The grab's body is a hollow five-sided steel column, 950 mm tall. Its inner faces lie 210 mm from the axis, and its five corners are closed by seams. A pair of lugs on the outside of each face pulls that face outward with up to 370 kN, on all five faces at once, and the pull reverses at every grip. We need a tie inside the column, level with the lugs, that keeps the faces from bulging.

The tie goes in before the column's ends are closed, and while its sides are still open: two of the five face plates are set up, the tie is put against them, and the other three are laid on it. After that, a hand and a tool must still reach its far side from one open end. Water must not collect in the corners. There are two in each grab, so 60 a year.

Five equal outward pulls balance in a flat ring, so the tie is a plate and not a set of bars. I cut it by laser from 25 mm S355, which welds to the column.

Its five sides lie on the inner faces, 210 mm from the axis. The middle has a 180 mm hole for a hand and torch, so both sides can be welded. That leaves 120 mm of plate at the narrowest place. The ring force there is 370 / (2 tan 36°) = 255 kN, or 255,000 / (120 × 25) = 85 MPa, with some bending on top.

The corners are cut back 16 mm along each side. They clear the roots of the column's seams and let water through. Each side keeps 273 mm of edge for its weld, which the pull loads at 370,000 / (273 × 25) = 54 MPa of plate section.

CAD program (CadQuery, mm):

```python
"""Shelf. Ties the five core plates together where the lugs pull on them; they are laid against it, and welded through its hole."""

import cadquery as cq

TINES = 5
VENT_D = 16
CORE_R, CORE_T = 230, 20                             # five-sided core, over its faces
SHELF_T = 25
SHELF_HOLE = 180

result = (
    cq.Workplane("XY")
    .polygon(TINES, 2 * (CORE_R - CORE_T), circumscribed=True)
    .extrude(SHELF_T)
    .edges("|Z")
    .chamfer(VENT_D)
    .faces(">Z")
    .workplane(origin=(0, 0, SHELF_T))
    .hole(SHELF_HOLE)
)
```
